Each wheel of our rolling drone turns on a fixed tube, 10 mm outside and 8 mm inside. Design the piece that holds the tube's inner end and sets how far in it goes.

The tube's axis runs 10 mm above a flat 3 mm frame plate. Take as datum the point on the plate under the axis, on the line of the mounting holes. The plate has two 3.2 mm holes, 8.5 mm to either side of the axis, and a 2.05 mm locating hole on the same line, 4.5 mm to the left of the axis as you look outward along the tube, toward the wheel. The tube's end must stop 3 mm inboard of that line.

A second support grips the tube 32 mm further out. The worst knock on the wheel loads your piece with 78 N across the tube and 20 N along it, inward. It must not be possible to fit it back to front. Dry indoor use; 20 a year.

The tube needs a close seat, a stop and a flat foot, all in true relation, so I mill the piece from 6061 aluminium. At 78 N the stress is low and a stronger alloy would gain nothing.

The seat is bored to 10.03 mm and 6 mm deep, with a 0.3 mm lead-in, so the tube slides in by hand. Behind it stands a 2 mm wall with an 8 mm hole: the tube's end lands on the wall's ring, and that fixes its position.

The foot is 24 mm wide. Its flanks slope up to a round top of 7.5 mm radius, which leaves about 2.5 mm of metal over the bore. Two M3 threads, 8 mm deep, take screws from under the frame, and their 2.5 mm drillings run right through, so taps and chips have room.

A 2 mm dowel is pressed in 4.5 mm off the axis. Turned round, it meets no hole in the frame, so the stop always faces inboard.

The part in build123d (millimetres):

```python
"""Shaft socket. Takes the shaft's inner end. Its bore lies along z, open toward +z, and its foot toward -y.
The origin lies on the shaft's axis, 10 mm above the datum on the plate; +y points up and +z outward to the wheel."""

import math
from build123d import *

M3 = 3
LEAD_IN = 0.3
DOWEL_PRESS = 1.98
DOWEL_DEPTH = 3.5
SHAFT_D, SHAFT_BORE = 10, 8
CLAMP_W = 24
CLAMP_T = 6
CLAMP_SCREWS = 17
SOCKET_STOP, DOWEL_X = 2, 4.5  # the wall that the shaft ends on, which sets the track
CLAMP_TOP, CLAMP_FOOT, CLAMP_FILLET = 7.5, 6, 1.5
FOOT_THREAD = 8
CLAMP_BORE = SHAFT_D + 0.03  # play, so that the shaft slides in by hand
FRAME_TOP = -10


def polar(r, angle):
    return r * math.cos(math.radians(angle)), r * math.sin(math.radians(angle))


def pair(x, y=0):
    return [(x, y), (-x, y)]


def mount_outline(ear):
    """A foot on the frame, and flanks that slope up to a round top over the shaft; with ear, the +x side is square."""
    foot, shoulder = CLAMP_W / 2, FRAME_TOP + CLAMP_FOOT
    turn = math.degrees(math.acos(CLAMP_TOP / math.hypot(foot, shoulder)) + math.atan2(shoulder, foot))
    x, y = polar(CLAMP_TOP, turn)
    with BuildSketch() as outline:
        with BuildLine():
            Polyline((-x, y), (-foot, shoulder), (-foot, FRAME_TOP), (foot, FRAME_TOP), *([(foot, CLAMP_TOP), (0, CLAMP_TOP)] if ear else [(foot, shoulder), (x, y)]))
            RadiusArc((-x, y), (0, CLAMP_TOP) if ear else (x, y), CLAMP_TOP)
        make_face()
        fillet([v for v in outline.vertices() if abs(v.X) > x + 1 and v.Y > FRAME_TOP + 1], CLAMP_FILLET)
    return outline.sketch


with BuildPart() as socket:
    with BuildSketch(Plane.XY.offset(CLAMP_T / 2)):
        add(mount_outline(ear=False))
    extrude(amount=-CLAMP_T - SOCKET_STOP)
    with Locations((0, 0, CLAMP_T / 2)):
        Hole(CLAMP_BORE / 2, CLAMP_T)
    chamfer(socket.edges().filter_by(lambda e: e.is_closed).sort_by(Axis.Z)[-1], LEAD_IN)
    Hole(SHAFT_BORE / 2)
    with Locations(Plane.XZ.offset(-FRAME_TOP)):
        with Locations(*pair(CLAMP_SCREWS / 2)):
            Hole((M3 - 0.5) / 2)
            Hole(M3 / 2, FOOT_THREAD)
        with Locations((DOWEL_X, 0)):
            Hole(DOWEL_PRESS / 2, DOWEL_DEPTH)

result = socket.part
```
